The stage carries a capillary cartridge's deck over a lens in an optical instrument. 200 a year.

Datum: the mounting plate's face, the optical axis's line on it, and the deck's underside.
- Plate: 4.5 mm holes at ±45 and 3.05 mm dowel holes at ±30, all 20 down.
- Lens: 58 x 14 x 14 mm, long side parallel to the plate, centred 38 out, its flat face 6 down. Light reaches it from a point below and must fill 50 mm of its length.
- Deck: 3.4 mm holes, (out, right): (50, 53.5), (28, 53.5), (24, -63).
- Front: a cover 96 wide and 1.5 thick, centred on the axis and screwed to the deck, lies on the stage's face over its full height.
- At the left a vial holder slides 15 mm vertically. Its tongue fills 32.2 to 50 out and ends 53.2 left, with its end corners rounded to 6 mm radius. Its M4 clamp thread faces forward, 60 left, and travels from 22 to 7 down. A millimetre scale is wanted for the index line on the holder's front, which travels from 17 to 2 down.
- A 3 mm light guide runs down 64.5 left, 4.2 out.
- A 12 x 32 mm vial stands at the right; the room ends 78 right.
- Splashes of dilute acid and base.

One block keeps lens, deck and holder in line, so the stage is milled from 6061 in three set-ups and anodised black. It is 40 mm high and reaches 56 out. Dilute base eats the anodising, so splashes must be wiped off at once.

The light needs a free way up, so a tunnel 54 wide is cut through the full height and left open in front, where the cover closes it. The lens bridges it and rests on 2 mm at each end in a seat 6 deep. The seat's corners are run out by the cutter, because the lens has square ones.

The left end has an 18 mm channel for the tongue. Its front wall is 6 thick, with a slot 4.5 x 19 that gives the M4 screw its 15 mm of travel, and 16 engraved lines beside it. The back left corner is cut away for the light guide.

At the right a lower step holds the small vial in a 12.3 mm hole, 20 deep. The outline's inside corners have a 5.5 mm radius for a stout cutter. M4 threads and two reamed dowel seats face the plate. Two flutes, 4 wide and 3 deep, run down the front behind the cover's upright edges.

The model, in build123d:

```python
"""Stage."""

from build123d import *

X, Y, Z = Vector(1, 0, 0), Vector(0, 1, 0), Vector(0, 0, 1)
BOTH = (-1, 1)
CUT = Mode.SUBTRACT
UP = (Align.CENTER, Align.CENTER, Align.MIN)
PITCH = {2.5: 0.45, 3: 0.5, 4: 0.7, 5: 0.8, 6: 1}
CLEAR = {2.5: 2.7, 3: 3.4, 4: 4.5}
DEEP = {3: 7, 4: 9.5}
DOWEL_DEEP = 6
DOWEL_SEAT = 2.98
REACH = 38
STAGE_H = 40
STAGE_FRONT = 56
STAGE_LEFT = -70
STAGE_RIGHT = 58
STAGE_NOTCH, CORNER = (14, -60), 5.5
STAGE_SCREWS, STAGE_DOWELS = [(s * 45, -20) for s in BOTH], [(s * 30, -20) for s in BOTH]
FLUTE_Y, FLUTE_W, FLUTE_TOP, FLUTE_DEEP = 49, 4, -3, 3
TUNNEL_X, TUNNEL_HALF, LENS_SEAT = 30, 27, 6
LENS_L = 58
LENS_W = 14
LENS_PLAY, LENS_RELIEF = 0.1, 4
CHANNEL_X, CHANNEL_W, CHANNEL_Y = 41, 18, -53
CLAMP_Y, CLAMP_Z, DROP, LIFT = -60, -17, 5, 10
CUP, CUP_DROP, CUP_RIGHT, CUP_D, CUP_DEEP = (46, 65.5), 10, 74, 12.3, 20  # takes a 12 x 32 vial
LEAD_IN = 0.5  # at the mouth of the vial's hole
POINTER_Z, TICK_L, TICK_DEEP = -12, 4, 0.2
TICK_ZS = [POINTER_Z + k for k in range(-DROP, LIFT + 1)]
DECK_SCREWS = [(50, 53.5), (28, 53.5), (24, -63)]


def at(point, way=Z, across=None):
    """A place whose z points along way."""
    return Location(Plane(Vector(point), x_dir=across or (Y if abs(way.X) > 0.9 else X), z_dir=way))


def block(x0, x1, y0, y1, z0, z1, mode=Mode.ADD):
    with Locations(((x0 + x1) / 2, (y0 + y1) / 2, (z0 + z1) / 2)):
        Box(abs(x1 - x0), abs(y1 - y0), abs(z1 - z0), mode=mode)


def rods(points, way, d, length, mode=Mode.ADD):
    with Locations(*[at(p, way) for p in points]):
        Cylinder(d / 2, length, align=UP, mode=mode)


def holes(points, way, d, depth):
    rods(points, way, d, depth, CUT)


def tapped(points, way, d, depth=None):
    """Blind threads, drilled two pitches deeper."""
    depth = depth or DEEP[d]
    holes(points, way, d, depth)
    holes(points, way, d - PITCH[d], depth + 2 * PITCH[d])


def reamed(point, way, d, depth):
    """A blind fit, drilled a little deeper."""
    holes([point], way, d, depth)
    holes([point], way, round(d - 0.15, 1), depth + 0.5)


def dowel_seats(places):
    """In a face that lies on the optical plate."""
    for y, z in places:
        reamed((0, y, z), X, DOWEL_SEAT, DOWEL_DEEP)


def corners_at(sketch, *points):
    return [sketch.vertices().sort_by_distance((*p, 0))[0] for p in points]


def stage_plan():
    x, y = STAGE_NOTCH
    return [(0, y), (x, y), (x, STAGE_LEFT), (STAGE_FRONT, STAGE_LEFT), (STAGE_FRONT, STAGE_RIGHT), (0, STAGE_RIGHT)]


def vees(places, into, deep, length):
    """90 degree grooves, each from its place along y."""
    with BuildPart() as part:
        for place in places:
            with BuildSketch(at(place, Y, into)):
                Polygon((0, -deep), (deep, 0), (0, deep), align=None)
            extrude(amount=length)
    return part.part


def lens_seat(play=LENS_PLAY):
    """The cutter runs on past the lens's square corners."""
    width, length = LENS_W + play, LENS_L + play
    with BuildSketch() as seat, Locations((REACH, 0)):
        Rectangle(width, length)
        with GridLocations(width - LENS_RELIEF, 0, 2, 1):
            SlotCenterToCenter(length, LENS_RELIEF, rotation=90)
    return seat.sketch


def flute(s):
    with BuildSketch(Plane.YZ.offset(STAGE_FRONT)) as slot, Locations((s * FLUTE_Y, FLUTE_TOP - STAGE_H / 2)):
        SlotOverall(STAGE_H, FLUTE_W, rotation=90)
    return slot.sketch


def stage_outline():
    back, front, cup_back = CHANNEL_X - CHANNEL_W / 2, CHANNEL_X + CHANNEL_W / 2, 2 * CUP[0] - STAGE_FRONT
    with BuildSketch() as plan:
        Polygon(*stage_plan(), align=None)
        Polygon((cup_back, STAGE_RIGHT), (STAGE_FRONT, STAGE_RIGHT), (STAGE_FRONT, CUP_RIGHT), (cup_back, CUP_RIGHT), align=None)
        chamfer(plan.vertices().group_by(Axis.Y)[-1], 6)
        Polygon((back, STAGE_LEFT), (front, STAGE_LEFT), (front, CHANNEL_Y), (back, CHANNEL_Y), align=None, mode=CUT)
        Polygon((TUNNEL_X, -TUNNEL_HALF), (STAGE_FRONT, -TUNNEL_HALF), (STAGE_FRONT, TUNNEL_HALF), (TUNNEL_X, TUNNEL_HALF), align=None, mode=CUT)
        fillet(corners_at(plan, STAGE_NOTCH, (back, CHANNEL_Y), (front, CHANNEL_Y), (TUNNEL_X, -TUNNEL_HALF), (TUNNEL_X, TUNNEL_HALF), (cup_back, STAGE_RIGHT)), CORNER)
    return plan.sketch


with BuildPart() as stage:
    extrude(stage_outline(), amount=-STAGE_H)
    block(0, STAGE_FRONT, STAGE_RIGHT, CUP_RIGHT, -CUP_DROP, 0, CUT)
    with Locations((*CUP, -CUP_DROP)):
        CounterSinkHole(CUP_D / 2, CUP_D / 2 + LEAD_IN, CUP_DEEP, 90)
    extrude(lens_seat(), amount=-LENS_SEAT, mode=CUT)
    for s in BOTH:
        extrude(flute(s), amount=-FLUTE_DEEP, mode=CUT)
    with BuildSketch(Plane.YZ.offset(STAGE_FRONT)):
        with Locations((CLAMP_Y, CLAMP_Z + (LIFT - DROP) / 2)):
            SlotOverall(DROP + LIFT + 4, CLEAR[4], rotation=90)
    extrude(amount=CHANNEL_X + CHANNEL_W / 2 - STAGE_FRONT, mode=CUT)
    add(vees([(STAGE_FRONT, STAGE_LEFT, z) for z in TICK_ZS], -X, TICK_DEEP, TICK_L), mode=CUT)
    tapped([(x, y, 0) for x, y in DECK_SCREWS], -Z, 3)
    tapped([(0, y, z) for y, z in STAGE_SCREWS], X, 4)
    dowel_seats(STAGE_DOWELS)

result = stage.part
```
